A 1U plug-in server power supply, made 100,000 times a year, needs the tray that carries everything else and slides in a bay; the supply may be 76 wide, 40.4 high to y=70 and 38.5 beyond, ending at y=346 (mm; x from centre, y from front, z from underside). It holds a front panel by 3.5 rivets, at y 5.5, z 6.7 and 33.7 on both sides and at (-9.6,4.8) below; a latch riveted left at y 31 and 39, z 34.2, its tooth passing at y 12.4–19, z 33.2; a 40 square fan, x -4 to 36, ending at y=28.8; a board on 4.2 posts at (-22,44.5), (31,44.5), (-31,160), (31,180), (±31,319.5); and a handle on 3.1 shoulders at y -7.3, z 19.25, pulled with 150 N. A cover meets the sides at z=30.6 behind y=68, with M3 screws at (-32.8,49.6) above and (±31.3,330) below.

One folded tray takes the pull straight from the handle into its walls. It is galvanised steel 0.8, made in a progressive die at this volume, with inside radii of 0.8 and reliefs where bends end.

Each ear carries 75 N on a 3.2 hole: 75 / (3.2 × 0.8) = 29 MPa. A dimple 0.6 deep sinks the pivot's head, so that it stays within the width of 76; the rivet holes are countersunk for the same reason.

A 40 mm fan leaves no height for a floor, so the floor is cut out from x = -4.4 to the right wall, as far as y = 30. The latch's window, 8 x 5, leaves the tooth 1 in front and 0.4 behind.

Three tongues a side, 15 wide, step inward and lap behind the cover in place of screws. One lug at the top left takes a cover screw; its drawn collar gives 1.8 of M3 thread. Behind y = 336 the walls run on as guards, 20 high, beside the connector.

The model, in FreeCAD:

```python
"""Base."""

from math import radians, sin, tan

import FreeCAD as App
import Part
from FreeCAD import Vector

WIDTH, FRONT_H, REAR_H, CASE_L, LENGTH = 76, 40.4, 38.5, 336, 346
T, R = 0.8, 0.8  # sheet, inside bend radius
BEND = T + R
OUT = WIDTH / 2
IN, MID, FLAT = OUT - T, OUT - T / 2, OUT - BEND  # a wall's inner face, its middle, and where its bend begins
WALL_H, GUARD_H, STEP_Y, SKIRT_Y, SEAM_Z, SEAM_GAP = 40, 20, 63.5, 68, 30.6, 0.2
RELIEF, CORNER = 1, 0.4
TONGUE_W, TONGUE_PITCH, TONGUE_JOG, TONGUE_ANGLE, TONGUE_ROOT = 15, 82.3, 0.75, 35, 2.1
TONGUE_LAP, TONGUE_LEAN = 4, 9  # a wedge: its tip leads in by 0.6 and its root presses on the other piece's edge
BASE_TONGUES = [102.4 + i * TONGUE_PITCH for i in range(3)]
LUG_W, LUG_L, COLLAR_H = 10, 9.6, 1  # the lug for a cover screw, and its drawn collar
FRONT_SCREW, SIDE_SCREW = (-9.6, 4.8), (-32.8, 49.6)
FOOT_SCREWS = [(side * 31.3, 330) for side in (-1, 1)]
HEAD_D, HEAD_HOLE = 5.2, 4.1  # countersunk screws
RIVET_HEAD = 4.4
RIVET_HOLE = 3.6
PANEL_RIVETS = [(5.5, 6.7), (5.5, 33.7)]
FLOOR_RIVET = FRONT_SCREW  # under the inlet, it takes the push of the plug
LATCH_RIVETS = [(31, 34.2), (39, 34.2)]
FAN = 40
FAN_L = 28
FAN_PLAY = 0.4  # a side, for a fan of 40 x 28 within 0.5
FAN_X = 16
FAN_LEFT, FAN_BACK = FAN_X - FAN / 2, T + FAN_L
PIVOT_Y, PIVOT_Z, EAR_R, BOSS_D, BOSS_H = -7.3, REAR_H / 2, 6, 6.6, 0.6
PIVOT_HOLE = 3.2
TOOTH_Z = 33.2
WINDOW_Y, WINDOW_L, WINDOW_H = 15.4, 8, 5
POSTS = [(-22, 44.5), (31, 44.5), (-31, 160), (31, 180), (-31, 319.5), (31, 319.5)]
POST_D = 4.2
# a plane: the axis square to it, and the rotation that lays a flat shape in it
PLAN = Vector(0, 0, 1), App.Rotation()
SIDE = Vector(1, 0, 0), App.Rotation(Vector(1, 1, 1), 120)
FRONT = Vector(0, 1, 0), App.Rotation(Vector(1, 0, 0), 90)


def rounded(corners):
    """A polygon; a corner (u, v, r) is rounded."""
    points = [Vector(c[0], c[1], 0) for c in corners]
    arcs, ends = [], []
    for c, p, before, after in zip(corners, points, points[-1:] + points[:-1], points[1:] + points[:1]):
        if len(c) < 3:
            arcs.append(None)
            ends.append((p, p))
            continue
        r = c[2]
        a, b = (before - p).normalize(), (after - p).normalize()
        half = a.getAngle(b) / 2
        start, end = p + a * (r / tan(half)), p + b * (r / tan(half))
        middle = p + (a + b).normalize() * (r / sin(half) - r)
        arcs.append(Part.Arc(start, middle, end).toShape())
        ends.append((start, end))
    edges = []
    for arc, (_, end), (start, _) in zip(arcs, ends, ends[1:] + ends[:1]):
        if arc:
            edges.append(arc)
        edges.append(Part.LineSegment(end, start).toShape())
    return Part.Face(Part.Wire(edges))


def bent(points, t=T, r=R):
    """The section of a bent strip, from its middle line."""
    points = [Vector(u, v, 0) for u, v in points]
    ways = [(b - a).normalize() for a, b in zip(points, points[1:])]
    left, right = [], []
    for p, a, b in zip(points, ways[:1] + ways, ways + ways[-1:]):
        miter = Vector(-a.y - b.y, a.x + b.x, 0) * (t / 2 / (1 + a.dot(b)))
        turn = a.cross(b).z
        for edge, way in ((left, 1), (right, -1)):
            q = p + miter * way
            if abs(turn) < 1e-6:
                edge.append((q.x, q.y))
            else:
                edge.append((q.x, q.y, r if way * turn > 0 else r + t))
    return rounded(left + right[::-1])


def slab(plane, face, start, end):
    """Extrudes a shape between two coordinates of the axis square to the plane."""
    axis, rotation = plane
    face.Placement = App.Placement(axis * start, rotation)
    return face.extrude(axis * (end - start))


def emboss(part, at, way, d, h):
    """Raises a round boss of d on its flat top, with walls at 45 degrees."""
    boss = Part.makeCone(d / 2 + h, d / 2, h, at, way)
    hollow = Part.makeCone(d / 2 + h, d / 2, h, at - way * T, way)
    return part.fuse(boss).cut(hollow)


def collar(part, at, way):
    """Draws up a collar, tapped M3."""
    part = part.fuse(Part.makeCylinder((3 + T) / 2, COLLAR_H, at, way))
    return part.cut(Part.makeCylinder(3 / 2, 2 * COLLAR_H, at - way * COLLAR_H, way))


def countersink(part, places, way, d=HEAD_D, hole=HEAD_HOLE):
    for at in places:
        part = part.cut(Part.makeCylinder(hole / 2, T, at, way * -1))
        part = part.cut(Part.makeCone(d / 2, 0, d / 2, at, way * -1))
    return part


def tongues(part, side, places, way):
    """Tongues of a wall (way 1) or skirt (way -1) that step inward and lap behind the other piece."""
    root, rise = SEAM_Z - way * TONGUE_ROOT, TONGUE_JOG / tan(radians(TONGUE_ANGLE))
    knee, inner = SEAM_Z - way * SEAM_GAP / 2, side * (MID - TONGUE_JOG)
    tip = inner - side * (TONGUE_LAP + SEAM_GAP / 2) * tan(radians(TONGUE_LEAN))
    section = bent([(side * MID, root), (side * MID, knee - way * rise), (inner, knee), (tip, SEAM_Z + way * TONGUE_LAP)])
    for y in places:
        notch = window(y, SEAM_Z, TONGUE_W + 2 * RELIEF, 2 * TONGUE_ROOT)
        part = part.cut(slab(SIDE, notch, side * MID - T, side * MID + T))
        part = part.fuse(slab(FRONT, section, y - TONGUE_W / 2, y + TONGUE_W / 2))
    return part


def window(u, v, w, h, r=CORNER):
    return rounded([(u + i * w / 2, v + j * h / 2, r) for i, j in ((-1, -1), (1, -1), (1, 1), (-1, 1))])


top, lug_z, cut = SEAM_Z - SEAM_GAP / 2, FRONT_H - 1.5 * T, FAN_BACK + 1.2
base = slab(PLAN, rounded([(-FLAT, 0), (FAN_LEFT - FAN_PLAY, 0, 1), (FAN_LEFT - FAN_PLAY, cut, CORNER), (FLAT, cut), (FLAT, CASE_L), (-FLAT, CASE_L)]), 0, T)
for side, start in ((-1, 0), (1, cut)):
    apron = [(0, BEND)] if side < 0 else [(cut, BEND), (cut, BEND + CORNER), (cut - RELIEF, BEND + CORNER), (cut - RELIEF, 0, CORNER), (0, 0, 1)]
    outline = rounded([*apron, (0, PIVOT_Z - EAR_R, CORNER), (PIVOT_Y, PIVOT_Z - EAR_R), (PIVOT_Y, PIVOT_Z + EAR_R), (0, PIVOT_Z + EAR_R, CORNER),
                       (0, WALL_H, 1.5), (STEP_Y + 1, WALL_H, 2), (SKIRT_Y - SEAM_GAP, REAR_H - 1, 1), (SKIRT_Y - SEAM_GAP, top - 1.2, CORNER),
                       (SKIRT_Y + RELIEF, top - 1.2, CORNER), (SKIRT_Y + RELIEF, top, CORNER), (CASE_L + 0.5, top, 1.5), (CASE_L + 0.5, GUARD_H, 1),
                       (LENGTH, GUARD_H, 1.5), (LENGTH, 0, 1.5), (CASE_L + RELIEF, 0, CORNER), (CASE_L + RELIEF, BEND + CORNER), (CASE_L, BEND + CORNER), (CASE_L, BEND)])
    ear = Part.Face(Part.Wire(Part.Circle(Vector(PIVOT_Y, PIVOT_Z, 0), Vector(0, 0, 1), EAR_R).toShape()))
    wall = slab(SIDE, outline, side * IN, side * OUT).fuse(slab(SIDE, ear, side * IN, side * OUT)).removeSplitter()
    if side < 0:
        wall = wall.cut(slab(SIDE, window(WINDOW_Y, TOOTH_Z, WINDOW_L, WINDOW_H), side * IN, side * OUT))
        wall = wall.cut(slab(SIDE, window(SIDE_SCREW[1], WALL_H, LUG_W + 2 * RELIEF, 4.8), side * IN, side * OUT))
    bend = slab(FRONT, bent([(side * (FLAT - T), T / 2), (side * MID, T / 2), (side * MID, BEND + T)]), start, CASE_L)
    base = base.fuse(bend).fuse(wall).removeSplitter()
    base = tongues(base, side, BASE_TONGUES, 1)
    base = emboss(base, Vector(side * IN, PIVOT_Y, PIVOT_Z), Vector(-side, 0, 0), BOSS_D, BOSS_H)
    base = base.cut(Part.makeCylinder(PIVOT_HOLE / 2, 2 * T, Vector(side * OUT, PIVOT_Y, PIVOT_Z), Vector(-side, 0, 0)))
    rivets = [Vector(side * OUT, y, z) for y, z in PANEL_RIVETS + LATCH_RIVETS * (side < 0)]
    base = countersink(base, rivets, Vector(side, 0, 0), RIVET_HEAD, RIVET_HOLE)

lug = bent([(-MID, lug_z - 2), (-MID, lug_z), (LUG_L - OUT, lug_z)])
base = base.fuse(slab(FRONT, lug, SIDE_SCREW[1] - LUG_W / 2, SIDE_SCREW[1] + LUG_W / 2))
base = collar(base, Vector(*SIDE_SCREW, lug_z - T / 2), Vector(0, 0, -1))
base = countersink(base, [Vector(x, y, 0) for x, y in FOOT_SCREWS], Vector(0, 0, -1))
base = countersink(base, [Vector(*FLOOR_RIVET, 0)], Vector(0, 0, -1), RIVET_HEAD, RIVET_HOLE)
for x, y in POSTS:
    base = base.cut(Part.makeCylinder(POST_D / 2, T, Vector(x, y, 0)))

result = base.removeSplitter()
Part.show(result)
```
